- Sits over a toy quadcopter's cell, keeps it in place and carries the flight board; 100,000 a year.
- Datum: craft's middle, belly face z 0.
- Shell: four posts, tops at z 12.4, x ±22, y -15.5 and 17, for 1.4 mm screws.
- Cell: 26.4 x 43.6 x 9.6, middle at y -2.4, underside z 1.4; swells by 1.4. It enters from below.
- Power plug pair: 10.2 x 5.2 in section, 14.3 long, with 1.6 mm leads at both ends. It lies over the cell and leaves with it; the board's half must pass through from above at assembly.
- Flight board: underside z 20, header pins down to z 18.5 at y ±17.8, Ø1.6 holes at x ±19.6, y ±8.6; two take screws.
- Door below: Ø2.2 hinge pegs at x -16.4, z 2.1, beyond y ±24.5, in cradles open upward; its latch needs 13 mm of width at x 13.5 to 19, up to z 12. Shut, its inner face lies at z 1.4 and needs a stop above it, which lets the latch's side be pressed 0.35 further.
- Light weight matters; the cell gets warm.

One polypropylene moulding does the work of roof, hinge cap and board mount. Its walls are 0.8 mm to save mass.

The roof lies at z 12.4, which is the cell's top plus its 1.4 mm of swelling. Over the middle it rises into a hood 5.2 mm high inside, just the plug's height. The hood's top, at z 18.4, clears the board's pins by 0.1 mm, so it can't grow upward. A walled nest in the hood places the plug pair loosely and is open downward, so the pair follows the cell out. A window in the hood's corner lets the board's half of the plug through.

A ledge holds the cell down by its nose, where a pouch doesn't bulge, and a ribbed stop stands behind it. Notches in the end walls shut the door's pegs into their cradles, so the four frame screws also secure the hinge.

Four posts carry the board: two take screws and two have pegs that place it. Vents in the hood save mass and let warm air out.

The model, in CadQuery:

```python
"""Battery frame. Heights are above the floor the craft stands on: the belly face, the brief's z 0, is at z 40 here."""

import math
import cadquery as cq

WALL = 0.9
DRAFT, SLIGHT = 1, 0.6
PLAY = 0.2  # between moulded pieces
LEAD_IN = 0.3
SHUT_OFF = 4  # the lean of edges along which a mould's halves shut on each other
BELLY_Z = 40
FLOOR_Z = BELLY_Z + WALL
PILOT_D = 1.1
CLEAR_D = 1.6
BOSS_D = 3.2
CELL = (26.4, 43.6, 9.6)  # pouch cell, over its tape and protection circuit
CELL_Y, CELL_Z = -2.4, 41.4  # the cell lies on the door
CELL_SWELL = 1.4  # a used cell is so much thicker; the roof over it and the hood over its plug leave that room
CELL_LEDGE_W, CELL_LEDGE_H = 2.4, 0.8  # keeps the cell down by its nose, where a pouch doesn't bulge
BAY_W = 38.2
BAY_L = 49
HINGE_X = -16.4
HINGE_Z = 42.1
HINGE_PEG_D = 2.2
CRADLE_X = (HINGE_X - 2.4, HINGE_X + 3.4)
LATCH_W = 12
LATCH_ROOM = 1
DOOR_OVERTRAVEL = 0.35
DOOR_STOP_GAP = 0.05
ROOF_Z, FRAME_L, FRAME_T, CELL_ROOM = CELL_Z + CELL[2] + CELL_SWELL, 51.4, 0.8, 27.4
CELL_STOP_X, CELL_STOP_W = 9, 6
SIDE_WALLS, TAIL_GAP, HOOD_VENT, HOOD_VENT_AT = ((-17, -10), (8, 15)), (-10, 15), (18, 7), (3, -10.5)
FRAME_SCREWS = [(x, y) for x in (-22, 22) for y in (-15.5, 17)]
XT30 = dict(size=(10.2, 5.2), key=1.5, pitch=5, shroud=10.8, nose=6, grip=3.5, cup_d=2.9, cup_l=2.9)  # Amass XT30U, with sleeved solder cups
HOOD_Y, HOOD_Z, NEST_PLAY = (-16, 22.5), ROOF_Z + XT30["size"][1], 0.4
HOOD_WINDOW = (-8, -6)  # the inner corner of the window through which the board's lead comes in
POWER_Y = -0.6
BOARD_T = 0.8
BOARD_Z = 60
BOARD_POSTS = [(-19.6, 8.6), (19.6, -8.6), (19.6, 8.6), (-19.6, -8.6)]
BOARD_SCREWS, BOARD_PEGS = BOARD_POSTS[:2], BOARD_POSTS[2:]


def tan(degrees):
    return math.tan(math.radians(degrees))


def pin(d, z0, z1, at, draft):
    """A round of diameter d at z0 that runs to z1, and grows on its way by the draft."""
    height = abs(z1 - z0)
    return cq.Solid.makeCone(d / 2, d / 2 + height * tan(draft), height, cq.Vector(*at, z0), cq.Vector(0, 0, math.copysign(1, z1 - z0)))


def block(xs, ys, zs, draft=0.0):
    """A block whose sides are as given at the first height, and lean outward by the draft toward the second."""
    (x0, x1), (y0, y1), grow = sorted(xs), sorted(ys), abs(zs[1] - zs[0]) * tan(draft)
    base = cq.Workplane("XY", origin=((x0 + x1) / 2, (y0 + y1) / 2, zs[0])).rect(x1 - x0, y1 - y0)
    if not draft:
        return base.extrude(zs[1] - zs[0])
    return base.workplane(offset=zs[1] - zs[0]).rect(x1 - x0 + 2 * grow, y1 - y0 + 2 * grow).loft(ruled=True)


def about(middle, width):
    return middle - width / 2, middle + width / 2


def rounded(width, length, radius=1.5):
    return cq.Sketch().rect(width, length).vertices().fillet(radius).reset()


def hood(wall):
    """The raised middle of the frame's roof, that much outside its room."""
    (y0, y1), foot = HOOD_Y, ROOF_Z - (not wall)
    return block(about(0, CELL_ROOM + 2 * wall), (y0 - wall, y1 + wall), (foot, HOOD_Z + wall), -SLIGHT)


def hood_window():
    """Passes the socket on the board's lead when the board goes on."""
    x, y = HOOD_WINDOW
    return block((-CELL_ROOM / 2 - 2, x), (HOOD_Y[0] - 2, y), (ROOF_Z + FRAME_T, BOARD_Z), SHUT_OFF)


half_w, top, side = BAY_W / 2 + 0.4, ROOF_Z + FRAME_T, CELL_ROOM / 2
nest_w, nest_y = XT30["size"][0] + 2 * NEST_PLAY, (POWER_Y - XT30["grip"] - NEST_PLAY, POWER_Y + XT30["shroud"] + NEST_PLAY)

roof = cq.Workplane("XY", origin=(0, 0, ROOF_Z))
part = roof.rect(2 * half_w, FRAME_L + 0.4).extrude(FRAME_T)
for x, y in FRAME_SCREWS + BOARD_POSTS:
    part = part.union(roof.pushPoints([(x * 0.9, y)]).slot2D(0.2 * abs(x) + BOSS_D + 0.6, BOSS_D + 0.6).extrude(FRAME_T))
part = (
    part
    .cut(roof.pushPoints([(-6.2, -20.9), (6.2, -20.9)]).placeSketch(rounded(10, 5)).extrude(FRAME_T))
    .cut(roof.pushPoints(FRAME_SCREWS).circle(CLEAR_D / 2).extrude(FRAME_T))
    .cut(block(about(side + FRAME_T + 5, 10), about(0, LATCH_W + LATCH_ROOM), (ROOF_Z, top)))  # for the latch
)
part = (
    part.union(hood(FRAME_T))
    .cut(hood(0))
    .cut(hood_window())
    .cut(block((side - FRAME_T, half_w), about(0, LATCH_W + LATCH_ROOM), (ROOF_Z + FRAME_T / 2, CELL_Z)))
)
# the plug's nest, open downward and at both ends; its rim is the roof over the cell
part = (
    part.union(block(about(0, nest_w + 2 * FRAME_T), (nest_y[0] - FRAME_T, nest_y[1] + FRAME_T), (ROOF_Z, HOOD_Z), SLIGHT))
    .cut(block(about(0, nest_w), nest_y, (HOOD_Z, ROOF_Z), SLIGHT))
    .cut(block(about(0, nest_w - 2.4), (nest_y[0] - 2, nest_y[1] + 2), (HOOD_Z, ROOF_Z), SLIGHT))
    .cut(block(about(0, nest_w), nest_y, (ROOF_Z + LEAD_IN, ROOF_Z), 45))
)
# vents
vents, vent_y = cq.Workplane("XY", origin=(0, 0, HOOD_Z)), sum(nest_y) / 2
part = (
    part.cut(vents.pushPoints([(0, vent_y)]).placeSketch(rounded(7, 11)).extrude(FRAME_T))
    .cut(vents.pushPoints([(-9.8, vent_y), (9.8, vent_y)]).placeSketch(rounded(4.6, 14)).extrude(FRAME_T))
    .cut(vents.pushPoints([HOOD_VENT_AT]).placeSketch(rounded(*HOOD_VENT)).extrude(FRAME_T))
)
# end walls, whose notches shut the door's pegs into their cradles
for end in (1, -1):
    part = part.union(block(about(0, 2 * half_w - 0.4), (end * FRAME_L / 2, end * (FRAME_L / 2 - FRAME_T)), (FLOOR_Z, ROOF_Z), SLIGHT))
part = part.cut(block((-BAY_W, CRADLE_X[1] + PLAY), about(0, FRAME_L + 2), (BELLY_Z, HINGE_Z + (HINGE_PEG_D + PLAY) / 2)))
part = part.cut(block(TAIL_GAP, (BAY_L / 2, FRAME_L), (ROOF_Z, BELLY_Z), SLIGHT))  # the tail's wall is open between its feet
# side walls, which the door shuts against, and a stop behind the cell
for way, gap in ((1, DOOR_OVERTRAVEL), (-1, DOOR_STOP_GAP)):
    for ys in SIDE_WALLS:
        part = part.union(block((way * (side + 0.1), way * (side + 0.1 + FRAME_T)), ys, (CELL_Z + gap, ROOF_Z), SLIGHT))
stop, heights = CELL_Y + CELL[1] / 2 + FRAME_T, (CELL_Z + CELL[2] / 2, HOOD_Z)
part = (
    part.union(block(about(CELL_STOP_X, CELL_STOP_W), about(stop, FRAME_T), heights, SLIGHT))
    .union(block(about(CELL_STOP_X, FRAME_T), (stop, HOOD_Y[1] + FRAME_T / 2), heights, SLIGHT))
)
part = part.union(block(about(0, CELL_ROOM), (FRAME_T / 2 - FRAME_L / 2, CELL_Y - CELL[1] / 2 + CELL_LEDGE_W), (ROOF_Z - CELL_LEDGE_H, top)))  # the ledge over the cell's nose
# the board lies on four posts: two take its screws, two place it
for at in BOARD_POSTS:
    part = part.union(pin(BOSS_D, BOARD_Z, top, at, DRAFT))
board = cq.Workplane("XY", origin=(0, 0, BOARD_Z))
for at in BOARD_PEGS:
    peg = board.pushPoints([at]).circle((CLEAR_D - PLAY) / 2).extrude(BOARD_T + LEAD_IN).faces(">Z").edges().chamfer(LEAD_IN)
    part = part.union(peg).cut(pin(CLEAR_D, ROOF_Z, BOARD_Z - FRAME_T, at, -DRAFT))
part = part.cut(board.pushPoints(BOARD_SCREWS).circle(PILOT_D / 2).extrude(top - BOARD_Z))

result = part
```
